A column at the rear of a UV-C robot holds up the head that steadies its lamps. z runs up from the floor plate it stands on; x is across.

- Head plate rests on top, at z = 1,713.
- A block fills each end and is screwed to plate or head. Its M6 threads face the rear, at x = ±20, 12 and 38 mm from the column's end.
- A bracket holds the front face at x = ±25, z = 340, with M4 screws.
- It passes openings of 94 × 64 mm in a shelf and 91 × 61 mm in a deck.
- A cover collar is screwed to the front at x = ±30, z = 1,572, with M4 screws.
- Head cables enter from both sides at z = 363 and run up hidden.
- Load: 100 N fore and aft, 1,392 mm above the bracket. The head may move 5 mm.
- UV-C and disinfectant.
- 100 a year.

Cables must run inside and the column must be stiff, so it is a closed box. Standard 90 × 60 × 3 mm section in 6063-T6 just passes the deck's opening and needs only sawing and drilling. Powder coat stands between the metal and the disinfectant.

Stiffness decides the size. The box has 507,000 mm⁴ in its weaker direction. As a beam on foot and bracket with a 1,392 mm overhang, it moves 3.2 mm under 100 N. A 50 × 50 × 3 mm tube would move about 8 mm. Strength is no issue: 139 N m at the bracket, over about 15,000 mm³ left beside the screw holes, is 9 MPa.

The 3 mm wall is thin for M4 threads, so the front face has four countersunk 6 mm holes for flush blind rivet nuts. Eight 6.6 mm holes in the rear wall take the end blocks' screws. A 22 mm hole in each side, with a bush, lets the cables in. They sit at mid-depth, where fore-and-aft bending stresses the wall least.

The part in FreeCAD (millimetres):

```python
"""Mast."""

import FreeCAD as App
import Part
from FreeCAD import Vector

SIDES = (-1, 1)
FRONT = (0, -1, 0)
BACK = (0, 1, 0)
FLOOR_T = 6.35
PLATE_T = 4.76
CLEAR = {3: 3.4, 4: 4.5, 5: 5.5, 6: 6.6, 8: 9, 10: 10.5, 12: 13}
FLOOR_Z = 111
FLOOR_TOP = FLOOR_Z + FLOOR_T
DECK_Z = 429
DECK_TOP = DECK_Z + PLATE_T
BUSH_HOLE = 22
MAST_W, MAST_D, MAST_T, MAST_R, MAST_Y, MAST_TOP = 90, 60, 3, 4, 220, 1830
MAST_L = MAST_TOP - FLOOR_TOP
SHOE_SCREWS = [(s * 20, z) for s in SIDES for z in (12, 38)]
STAY_H = 34
STAY_PITCH = 50
MAST_WAY_Z = 480
RIVET_D = 6
RIVET_HEAD = 9
COLLAR_SCREW_X = 30
COLLAR_SCREW_Z = 1689


def at(x, y, z, way):
    """A place whose z axis points along way."""
    return App.Placement(Vector(x, y, z), App.Rotation(Vector(0, 0, 1), Vector(*way)))


def upright(spots, y, way):
    return [at(x, y, z, way) for x, z in spots]


def rounded_bar(w, d, r, length):
    bar = Part.makeBox(w, d, length, Vector(-w / 2, -d / 2, 0))
    corners = [e for e in bar.Edges if e.BoundBox.ZLength > length / 2]
    return bar.makeFillet(r, corners)


def holes(shape, places, d, depth):
    drill = Part.makeCylinder(d / 2, depth, Vector(0, 0, -depth))
    return shape.cut([drill.transformed(place.toMatrix()) for place in places])


def sunk_holes(shape, places, d, mouth, depth):
    shape = holes(shape, places, d, depth)
    sink_h = (mouth - d) / 2
    sink = Part.makeCone(d / 2, mouth / 2, sink_h, Vector(0, 0, -sink_h))
    return shape.cut([sink.transformed(place.toMatrix()) for place in places])


MAST_SCREW_SPOTS = [(x, FLOOR_TOP + z) for x, z in SHOE_SCREWS] + [(x, MAST_TOP - z) for x, z in SHOE_SCREWS]
STAY_SPOTS = [(s * STAY_PITCH / 2, DECK_TOP + STAY_H - 10) for s in SIDES]
COLLAR_SPOTS = [(s * COLLAR_SCREW_X, COLLAR_SCREW_Z) for s in SIDES]
MAST_WAYS = [at(s * MAST_W / 2, MAST_Y, MAST_WAY_Z, (s, 0, 0)) for s in SIDES]
MAST_FRONT, MAST_REAR = MAST_Y - MAST_D / 2, MAST_Y + MAST_D / 2
RIVET_PLACES = upright(COLLAR_SPOTS + STAY_SPOTS, MAST_FRONT, FRONT)


def make_mast():
    own = App.Placement(Vector(0, -MAST_Y, -FLOOR_TOP), App.Rotation())
    mast = rounded_bar(MAST_W, MAST_D, MAST_R, MAST_L)
    mast = mast.cut(rounded_bar(MAST_W - 2 * MAST_T, MAST_D - 2 * MAST_T, MAST_R - MAST_T, MAST_L))
    for places, d in ((upright(MAST_SCREW_SPOTS, MAST_REAR, BACK), CLEAR[6]), (MAST_WAYS, BUSH_HOLE)):
        mast = holes(mast, [own * place for place in places], d, MAST_T)
    return sunk_holes(mast, [own * place for place in RIVET_PLACES], RIVET_D, RIVET_HEAD, MAST_T)


result = make_mast()
Part.show(result)
```
